Two upright walls carry a 2200 kg placement machine between its foot plates and its deck. Design the wall; one piece must serve both sides. Measure from its front lower corner.

- Foot plate below, 1760 long; deck underside at height 457.
- Inner face: cross walls at 500–520 and 1240–1260 along; at each end a tie bar 2–12 from the end, height 378–408.
- Outer face: ribs 82–102 from each end.
- M4 cover screws enter the inner face 13 from each end at heights 43 and 333, and 50 and 180 from each end at heights 43 and 273.
- M5 screws enter the outer face at 190, 880 and 1570 along, heights 97 and 434, for an electrical chassis, and at 1625, height 143, for earth.
- Cables and hoses up to 9 mm cross within 250 of mid-length, at heights 25–71.
- Load: 11 kN down, 1.8 kN lengthwise.
- Dry factory; 200 a year.

The wall joins a welded base, so it is S235 plate, laser cut to 1760 × 457 mm and painted with the base. The earth thread and a 20 mm circle round it are masked first, so that the 18 mm earth lug bears on bare steel.

Strength doesn't set the thickness: beside the cable window, 11,000 N / (20 × 1240 mm²) is 0.4 MPa. The threads do. The deepest hole, for the earth screw, goes in 15 mm with its drill run-on. A 20 mm plate leaves 5 mm behind it, so every thread is blind and no screw comes out on the other face. Holes are tapped after welding, so weld shrinkage doesn't move them.

One window, 520 × 60 mm with 25 mm corner radii, passes all the cables. It lies 18 mm above the lower edge and leaves 379 mm of unbroken wall above it, where the tie bars and most of the screws are. Apart from the earth thread the wall is the same end for end, so the same piece turned round serves the other side.

The part in build123d (millimetres):

```python
"""Side wall, drawn where it stands on the machine's right: x points outward, y to the rear, z up.

Its front lower corner, from which the brief measures, is at y = -880, z = 157; its inner face is at x = 426.
"""

import math
from dataclasses import dataclass, replace
from build123d import *

X, Y, Z = Vector(1, 0, 0), Vector(0, 1, 0), Vector(0, 0, 1)
TURNED = Rot(0, 0, 180)
CAP, BUTTON = "ISO4762", "ISO7380"
PITCH = {2: 0.4, 2.5: 0.45, 3: 0.5, 4: 0.7, 5: 0.8, 6: 1, 8: 1.25, 10: 1.5, 20: 1.5, 24: 3}  # M20 is a fine thread
TAP_DRILL = {2: 1.6, 2.5: 2.05, 3: 2.5, 4: 3.3, 5: 4.2, 6: 5, 8: 6.8, 10: 8.5, 20: 18.5, 24: 21}


def about(middle, size):
    """A span (from, to) of that size."""
    return (middle - size / 2, middle + size / 2)


def beyond(start, size):
    return tuple(sorted((start, start + size)))


def inset(span, by):
    return (span[0] + by, span[1] - by)


def extent(span):
    return span[1] - span[0]


def row(count, pitch, middle=0):
    return [middle + (k - (count - 1) / 2) * pitch for k in range(count)]


def grid(xs, ys, zs):
    xs, ys, zs = (v if isinstance(v, (list, tuple)) else [v] for v in (xs, ys, zs))
    return [Vector(x, y, z) for x in xs for y in ys for z in zs]


def point_at(place, point):
    return (place * Pos(Vector(point))).position


def way_at(place, way):
    return point_at(place, way) - place.position


@dataclass(frozen=True)
class Bolts:
    """A screw pattern. Its points lie on the tapped face; the heads bear at `grip` along `out`, `sunk` deep in their piece."""
    d: float
    length: float
    grip: float
    out: Vector
    points: list
    head: str = CAP
    sunk: float = 0

    @property
    def depth(self):
        return math.ceil(self.length - self.grip + 1.5 * PITCH[self.d])

    def at(self, place):
        return replace(self, out=way_at(place, self.out), points=[point_at(place, p) for p in self.points])

    def hand(self, side):
        """The pattern on the right (1) or the left (-1)."""
        return replace(self, out=Vector(side * self.out.X, self.out.Y, self.out.Z), points=[Vector(side * p.X, p.Y, p.Z) for p in self.points])

    def both_ends(self):
        """The pattern at the front and at the rear of the right side."""
        return self, self.hand(-1).at(TURNED)


SHEET = 2
LEG_X = (424, 696)
LEG_FRONT = -885
SOLE_X, SOLE_Y, SOLE_Z = inset(LEG_X, SHEET), about(0, 1760), (132, 157)
DECK_Z = (614, 644)
WALL_X, WALL_Z = beyond(SOLE_X[0], 20), (SOLE_Z[1], DECK_Z[0])
WALL_WAY_Z = (175, 235)
CHASSIS_Z = (245, 600)


def cover_screws(out, points):
    return Bolts(4, 8, SHEET, out, points, BUTTON)


LEG_INNER_SCREWS = cover_screws(-X, grid(WALL_X[0], LEG_FRONT + 18, (200, 490)))
RECESS_SCREWS = cover_screws(-X, grid(WALL_X[0], (-830, -700), (200, 430)))
CHASSIS_SCREWS = Bolts(5, 12, SHEET, X, grid(WALL_X[1], row(3, 690), inset(CHASSIS_Z, 9)))
EARTH_SCREW = Bolts(5, 12, 1, X, grid(WALL_X[1], 745, 300))


def rect(u, v, radius=0):
    return [(u[0], v[0], radius), (u[1], v[0], radius), (u[1], v[1], radius), (u[0], v[1], radius)]


def sketch(corners):
    """A face from corners (u, v) or (u, v, radius)."""
    points, ends, edges = [Vector(*c[:2]) for c in corners], [], []
    for k, (corner, p) in enumerate(zip(corners, points)):
        radius = corner[2] if len(corner) > 2 else 0
        a, b = (points[k - 1] - p).normalized(), (points[(k + 1) % len(points)] - p).normalized()
        half = math.radians(a.get_angle(b)) / 2
        setback = radius / math.tan(half)
        ends.append((p + a * setback, p + (a + b).normalized() * (radius / math.sin(half) - radius) if radius else None, p + b * setback))
    for (start, crown, end), following in zip(ends, ends[1:] + ends[:1]):
        if crown is not None:
            edges.append(Edge.make_three_point_arc(start, crown, end))
        if (following[0] - end).length > 1e-6:
            edges.append(Edge.make_line(end, following[0]))
    return Face(Wire(edges))


def pad(axis, span, *outlines, mode=Mode.ADD):
    """Extrudes outlines over a span: (y, z) along X, (x, z) along Y, (x, y) along Z, or along a plane's normal."""
    plane = axis if isinstance(axis, Plane) else Plane.YZ if axis == X else Plane.XZ if axis == Y else Plane.XY
    start = plane.offset(-span[1] if axis is Y else span[0])
    extrude([start * sketch(o) for o in outlines], amount=extent(span), dir=plane.z_dir, mode=mode)


def pocket(axis, span, *outlines):
    pad(axis, span, *outlines, mode=Mode.SUBTRACT)


def block(x, y, z):
    pad(Z, z, rect(x, y))


def holes(steps):
    """Cuts round steps (start, way, diameter, depth) in one go."""
    add([Solid.make_cylinder(d / 2, depth, Plane(start, z_dir=way)) for start, way, d, depth in steps if depth], mode=Mode.SUBTRACT)


def tapped(*patterns, through=0):
    """Threads at their major diameter: through a wall of that thickness, or blind, with the tap drill's run-on."""
    holes(step for b in patterns for p in b.points
          for step in ((p, -b.out, b.d, through or b.depth), (p - b.out * b.depth, -b.out, TAP_DRILL[b.d], 0 if through else math.ceil(2 * PITCH[b.d]))))


with BuildPart() as p:
    block(WALL_X, SOLE_Y, WALL_Z)
    pocket(X, WALL_X, rect(about(0, 520), WALL_WAY_Z, 25))  # cable way
    tapped(*LEG_INNER_SCREWS.both_ends(), *RECESS_SCREWS.both_ends(), CHASSIS_SCREWS, EARTH_SCREW)

result = p.part
```
